The arm holds one motor of a cargo quadcopter and must be replaceable after a crash. Distances run outward from the aircraft's centre, mm.
- Load: 62 N upward and 1.4 N m about the motor axis, at 305.
- Root: clamped between plates that reach to about 80, by M3 bolts at 32 and 70. A key leaves a recess starting at 15, 13 wide there and widening toward 20 at 28.
- An M3 screw stands at 21.6 and stays in place while the arm is pulled outward.
- Height available: 8. A 2 mm aluminium cover, cut to the arm's outline, is then bonded underneath; it is open below the motor.
- Motor: M4 × 8 screws from below on a 30 circle, at 45 degrees to the arm, into threads 5.5 deep. Its centre screw needs access.
- Foot: two M3 screws from below at 301, 19.5 to each side, reaching 4.5 into the arm.
- Three 3.5 mm leads lie on top. Mass matters. 4,000 a year.

Stiffness for little mass points to a closed box, and the bonded cover supplies its fourth side. I laser the blank from 8 mm 7075-T6 and mill it.

Pockets from below leave a 2 mm skin on top, with 3 mm walls along the 16 mm beam; those walls are also the bond lands. With the cover, I = (16 × 10³ − 10 × 6³)/12 = 1,153 mm⁴. Where the beam narrows, 62 N × 208 mm gives 56 MPa.

The metal stays solid round the outer bolt, where the bending is highest. The root widens to 20 mm, and a 4.4 mm slot makes it a fork that slides off the standing screw.

Under the motor the pocket leaves a 3 mm seat, so M4 × 8 screws engage 5 mm. A 12 mm hole reaches the centre screw. The foot's threads are blind, 5.5 mm deep. A 0.5 mm chamfer on the top edges spares the leads. Threads and lands are masked when the arm is anodised.

CAD program (FreeCAD, mm):

```python
"""Arm."""

import math

import FreeCAD as App
import Part
from FreeCAD import Vector

REACH = 305  # centre to motor axis: a 610 diagonal
ARM_T = 10
M3_CLEAR = 3.2
M4_CLEAR = 4.3
STACK = 30.5


def polar(r, angle):
    return r * math.cos(math.radians(angle)), r * math.sin(math.radians(angle))


ARM_W = 16
ROOT_W, FORK_W = 20, 4.4  # the fork slides over the standing M3 screw at STACK_R, which stays in place when an arm is changed
ROOT_SIDE = [(15, 6.5, 2.5), (28, ROOT_W / 2, 8)]  # bears on the key
ARM_SIDE = [(80, ROOT_W / 2, 20), (96, ARM_W / 2, 20), (REACH - 34, ARM_W / 2, 12)]
PAD_SIDE = [(-5, 25, 3), (12, 17, 80), (29, 12, 3)]  # from the motor axis; the flank is hollow
ARM_BOLTS = (32, 70)  # M3, through both plates
STACK_R = STACK / math.sqrt(2)
SHAFT_OPENING = 12
ARM_EDGE = 0.5  # spares the leads, and leads the root into the key
COVER_T = 2  # the bonded underside, which closes the arm to a box
ARM_BODY_T = ARM_T - COVER_T
ARM_SKIN, SEAT_T, POCKET_R = 2, 3, 2.8  # what the pockets in the underside leave over them
ARM_POCKETS = [(36, 66, 14), (76, 272, 10)]  # from, to, width; lands of 3 are left for the bond
PAD_POCKET = [(-29, 8, 6.5), (-14, 15.5, 6.5), (10, 15.5, 6.5), (27, 10.3, 6.5)]  # from the motor axis
FOOT_HOLES, FOOT_THREAD_L, FOOT_DRILL_L = [(-4, 19.5), (-4, -19.5)], 5.5, 6.5  # M3, from the motor axis
MOTOR_PCD = 30
MOTOR_HOLES = [polar(MOTOR_PCD / 2, 45 + 90 * k) for k in range(4)]


def rounded(corners):
    """A polygon with a radius at each corner."""
    bends, points = [], [Vector(x, y, 0) for x, y, _ in corners]
    for before, here, after, (_, _, r) in zip(points[-1:] + points, points, points[1:] + points[:1], corners):
        back, on = (before - here).normalize(), (after - here).normalize()
        half = math.acos(back.dot(on)) / 2
        middle = here + (back + on).normalize() * (r / math.sin(half) - r)
        bends.append((here + back * (r / math.tan(half)), middle, here + on * (r / math.tan(half))))
    edges = []
    for (start, middle, end), following in zip(bends, bends[1:] + bends[:1]):
        edges.append(Part.Arc(start, middle, end).toShape())
        edges.append(Part.LineSegment(end, following[0]).toShape())
    return Part.Face(Part.Wire(edges))


def about_x(side):
    return side + [(x, -y, r) for x, y, r in side[::-1] if y]


def arm_pockets():
    """The pockets in the underside of an arm's root and beam."""
    return [rounded(about_x([(start, width / 2, POCKET_R), (end, width / 2, POCKET_R)])) for start, end, width in ARM_POCKETS]


def pad_pocket():
    return rounded(about_x([(REACH + x, y, r) for x, y, r in PAD_POCKET]))


def arm_outline():
    return rounded(about_x([*ROOT_SIDE, *ARM_SIDE, *[(REACH + x, y, r) for x, y, r in PAD_SIDE]]))


def fork_slot():
    low, high = Vector(STACK_R, -FORK_W / 2, 0), Vector(STACK_R, FORK_W / 2, 0)
    sides = Part.makePolygon([high, Vector(0, FORK_W / 2, 0), Vector(0, -FORK_W / 2, 0), low])
    end = Part.Arc(low, Vector(STACK_R + FORK_W / 2, 0, 0), high).toShape()
    return Part.Face(Part.Wire(sides.Edges + [end]))


arm = arm_outline().extrude(Vector(0, 0, ARM_BODY_T))
arm = arm.makeChamfer(ARM_EDGE, [e for e in arm.Edges if e.CenterOfMass.z > ARM_BODY_T - 0.01])

cuts = [fork_slot().extrude(Vector(0, 0, ARM_BODY_T))]
for pocket in arm_pockets():
    cuts.append(pocket.extrude(Vector(0, 0, ARM_BODY_T - ARM_SKIN)))
cuts.append(pad_pocket().extrude(Vector(0, 0, ARM_BODY_T - SEAT_T)))
for x in ARM_BOLTS:
    cuts.append(Part.makeCylinder(M3_CLEAR / 2, ARM_BODY_T, Vector(x, 0, 0)))
cuts.append(Part.makeCylinder(SHAFT_OPENING / 2, ARM_BODY_T, Vector(REACH, 0, 0)))
for x, y in MOTOR_HOLES:
    cuts.append(Part.makeCylinder(M4_CLEAR / 2, ARM_BODY_T, Vector(REACH + x, y, 0)))
for x, y in FOOT_HOLES:
    cuts.append(Part.makeCylinder(1.5, FOOT_THREAD_L, Vector(REACH + x, y, 0)))
    cuts.append(Part.makeCylinder(1.25, FOOT_DRILL_L, Vector(REACH + x, y, 0)))
for tool in cuts:
    arm = arm.cut(tool)

result = arm.removeSplitter()
Part.show(result)
```
